A tool box on a fire engine's roof needs a lid that one person can open while standing beside it in gloves.

Heights are from the deck, widths from the box's middle.
- The box's walls are 405 mm to each side, and its ends 453 mm fore and aft. The end plates rise from 352 mm at the walls to 395 mm in the middle.
- Hinge pins run along the right wall, 423 mm out and 312 mm up. Two knuckles, 390 mm fore and aft of the middle, are welded to an upright face of the lid, 13 mm inside the pins. They need 30 mm of height, from 318 mm upward.
- The left side takes the same kind of knuckle for a locking pin, and a handle.
- Rain and spray must run off outside the box.
- At most 25 kg; 20 a year.

Everything asked for fits in one folded sheet, so there is no seam to leak. I cut it from 3 mm mild steel and bend it three times with a 6 mm inside radius: once at each eave and once at the ridge.

The roof rises 40 mm from eaves to ridge. That sheds water and stiffens the wide sheet without ribs. The skirts hang 40 mm down, from 358 to 318 mm. They carry water past the walls' top edges, and give the knuckles their 30 mm of weld.

Inside, the skirts are 407 mm from the middle, which leaves 2 mm to each wall for paint and bent edges. The lid is 940 mm long and stands 17 mm over each end plate, so drips fall clear. It weighs about 20 kg; lifted at the far edge, a hand feels half of that.

The part in CadQuery (millimetres):

```python
"""Box lid: x across from the box's middle, y up from the deck, z along the box from its middle."""

import math

import cadquery as cq

SHEET_T = 3
BOX_X = 405
BOX_L = 900
BOX_EAVES = 358
BOX_RIDGE = 398
LID_X = BOX_X + 2
LID_SKIRT = 40

hem = BOX_EAVES - LID_SKIRT
slope = math.atan2(BOX_RIDGE - BOX_EAVES, LID_X)
rise = SHEET_T / math.cos(slope)


def gabled(x, eaves, ridge, r):
    """Solid block under a ridged roof, with its eaves and ridge rounded to r."""
    return (
        cq.Workplane("XY")
        .polyline([(-x, hem), (-x, eaves), (0, ridge), (x, eaves), (x, hem)])
        .close()
        .extrude(BOX_L / 2 + 20, both=True)
        .edges("|Z and (not <Y)")
        .fillet(r)
    )


inside = gabled(LID_X, BOX_EAVES, BOX_RIDGE, 6)
outside = gabled(
    LID_X + SHEET_T,
    BOX_EAVES + rise - SHEET_T * math.tan(slope),
    BOX_RIDGE + rise,
    6 + SHEET_T,
)
box_lid = outside.cut(inside)

result = box_lid
```
